- First reduction in a toy gear motor: turns the drive through a right angle at 3.2:1 and hands it on at 3:1.
- Datum: where the motor's axis meets the gear's axis; z along the gear's axis.
- It spins on a fixed 2 mm steel pin.
- Motor pinion: 10 teeth, module 0.5, 20°, shifted 0.15, 6.05 mm over its tips, standing 6.2 to 10.6 mm from the pin's axis. The 2 mm motor shaft ends 5 mm from it.
- Driven wheel: 36 teeth, module 0.5, shifted -0.3, on a parallel axis 12 mm away, z = 0 to 3.2.
- A sleeve on that parallel axis comes within 9.2 mm of the pin's axis.
- Case pad at z = -10.2; the next gear on the pin begins at z = 3.5.
- Motor: 0.0036 N m at stall, some 10,000 rpm running.
- Greased once; 100,000 a year.

Acetal runs on a steel pin with one greasing, and a mould gives crown teeth at no extra cost per piece.

A ratio of 3.2 from ten teeth makes 32. The neighbouring sleeve limits the disc to 17.8 mm across, 0.3 clear of it, so the teeth stand between radii of 7.8 and 8.8. One millimetre of face is enough: the force at stall is 0.0036 N m / 2.5 mm = 1.4 N. The flanks change along that face, as the pinion's rolling asks.

The mesh pushes the disc away from the pinion. A 4.4 mm hub therefore reaches back to z = -10.1 and runs on the case's pad. The gate sits in a notch 0.5 deep in that end, so its mark can't rub.

On the other side an 8 mm shoulder clears the motor shaft's end by 1 mm and carries the 12-tooth pinion. Twelve teeth would be undercut without a shift of (17 - 12) / 17 = 0.29 modules; I use 0.3, which also suits the wheel's -0.3.

The model, in FreeCAD:

```python
"""Crown gear. Z lies along the gear's axis, X along the motor's axis, toward the motor."""

import math
import FreeCAD as App
import Part
from FreeCAD import Vector

PLAY = 0.2  # end float of what turns
DRAFT = 1
MODULE, PRESSURE_ANGLE, BACKLASH, SHIFT = 0.5, 20, 0.08, 0.3
PINION_ADDENDUM = 1
MOTOR_TEETH = 10
CROWN_TEETH = 32
PINION_TEETH = 12
GEAR_BORE = 2.12
GEAR_HUB = 4.4
THRUST_HUB = 8
CROWN_BACK, CROWN_ROOT, CROWN_TIP, CROWN_FACE = -4.7, -3.15, -2.1, (7.8, 8.8)  # the face: the radii between which its teeth stand
CROWN_END, CROWN_SHOULDER = -10.1, -0.6  # the tooth force holds the hub's end on its pad, 0.1 further out
THIRD_X = (3.5, 6)
GATE_POCKET = 1.8
GATE_SINK = 0.5
CROWN_GATE_R = (GEAR_BORE + GEAR_HUB) / 4
Z = Vector(0, 0, 1)


def slope(degrees):
    return math.tan(math.radians(degrees))


def tapered(places, d, start, end, draft=DRAFT / 2):
    """Round bosses or core pins of diameter d at height end, growing toward height start."""
    radii = (d / 2 + abs(end - start) * slope(draft), d / 2)
    if start > end:
        radii = radii[::-1]
    return [Part.makeCone(*radii, abs(end - start), Vector(x, y, min(start, end))) for x, y in places]


def half_tooth(count, shift, radius):
    """Half the angle, in radians, that an involute tooth takes at that radius."""
    pressure, pitch = math.radians(PRESSURE_ANGLE), MODULE * count / 2
    involute = lambda a: math.tan(a) - a
    thickness = MODULE * (math.pi / 2 + 2 * shift * math.tan(pressure)) - BACKLASH / 2
    return thickness / (2 * pitch) + involute(pressure) - involute(math.acos(min(base_radius(count) / radius, 1)))


def base_radius(count):
    return MODULE * count / 2 * math.cos(math.radians(PRESSURE_ANGLE))


def teeth(count, z, addendum, shift=0.0):
    """The outline of an involute gear at height z, each flank an arc through three of its points."""
    pitch = MODULE * count / 2
    tip, root = pitch + MODULE * (addendum + shift), pitch - MODULE * (1.25 - shift)
    start = base_radius(count)  # outside the root circle; the flanks run radially below it
    flank = [start, (2 * start + tip) / 3, tip]
    polar = lambda r, angle: Vector(r * math.cos(angle), r * math.sin(angle), z)
    step = 2 * math.pi / count
    edges = []
    for i in range(count):
        middle = i * step
        point = lambda r, side: polar(r, middle + side * half_tooth(count, shift, r))
        next_root = polar(root, middle + step - half_tooth(count, shift, root))
        edges += [
            Part.LineSegment(point(root, -1), point(start, -1)).toShape(),
            Part.Arc(*[point(r, -1) for r in flank]).toShape(),
            Part.LineSegment(point(tip, -1), point(tip, 1)).toShape(),
            Part.Arc(*[point(r, 1) for r in flank[::-1]]).toShape(),
            Part.LineSegment(point(start, 1), point(root, 1)).toShape(),
            Part.Arc(point(root, 1), polar(root, middle + step / 2), next_root).toShape(),
        ]
    return Part.Face(Part.Wire(edges))


def gate_pocket(radius, z):
    """A dimple in the underside at height z."""
    return Part.makeCylinder(GATE_POCKET / 2, GATE_SINK, Vector(radius, 0, z))


def crown_flank(radius, z):
    """Half a crown tooth's thickness: at each radius it is the rack that rolls on the motor's pinion there."""
    rolling = radius * MOTOR_TEETH / CROWN_TEETH
    pressure = math.acos(base_radius(MOTOR_TEETH) / rolling)
    return rolling * (math.pi / MOTOR_TEETH - half_tooth(MOTOR_TEETH, SHIFT / 2, rolling)) - BACKLASH / 2 - (rolling + z) * math.tan(pressure)


profiles = []
for r in CROWN_FACE:
    root, tip = crown_flank(r, CROWN_ROOT), crown_flank(r, CROWN_TIP)
    corners = [(-root, CROWN_ROOT), (root, CROWN_ROOT), (tip, CROWN_TIP), (-tip, CROWN_TIP), (-root, CROWN_ROOT)]
    profiles.append(Part.makePolygon([Vector(r, y, z) for y, z in corners]))
tooth = Part.makeLoft(profiles, True, True)

back = Vector(0, 0, CROWN_BACK)
part = Part.makeCylinder(CROWN_FACE[1] + 0.1, CROWN_ROOT - CROWN_BACK, back)
thrust_hub = Part.makeCylinder(THRUST_HUB / 2, CROWN_SHOULDER - CROWN_BACK, back)
hub = tapered([(0, 0)], GEAR_HUB, CROWN_BACK, CROWN_END)
crown = [tooth.rotated(Vector(0, 0, 0), Z, i * 360 / CROWN_TEETH) for i in range(CROWN_TEETH)]
pinion_top = THIRD_X[0] - PLAY / 2
pinion = teeth(PINION_TEETH, CROWN_SHOULDER, PINION_ADDENDUM, SHIFT).extrude(Vector(0, 0, pinion_top - CROWN_SHOULDER))
part = part.multiFuse([thrust_hub, *hub, *crown, pinion]).removeSplitter()

bore = Part.makeCylinder(GEAR_BORE / 2, pinion_top - CROWN_END + 2, Vector(0, 0, CROWN_END - 1))
part = part.cut(bore).cut(gate_pocket(CROWN_GATE_R, CROWN_END))

result = part.removeSplitter()
Part.show(result)
```
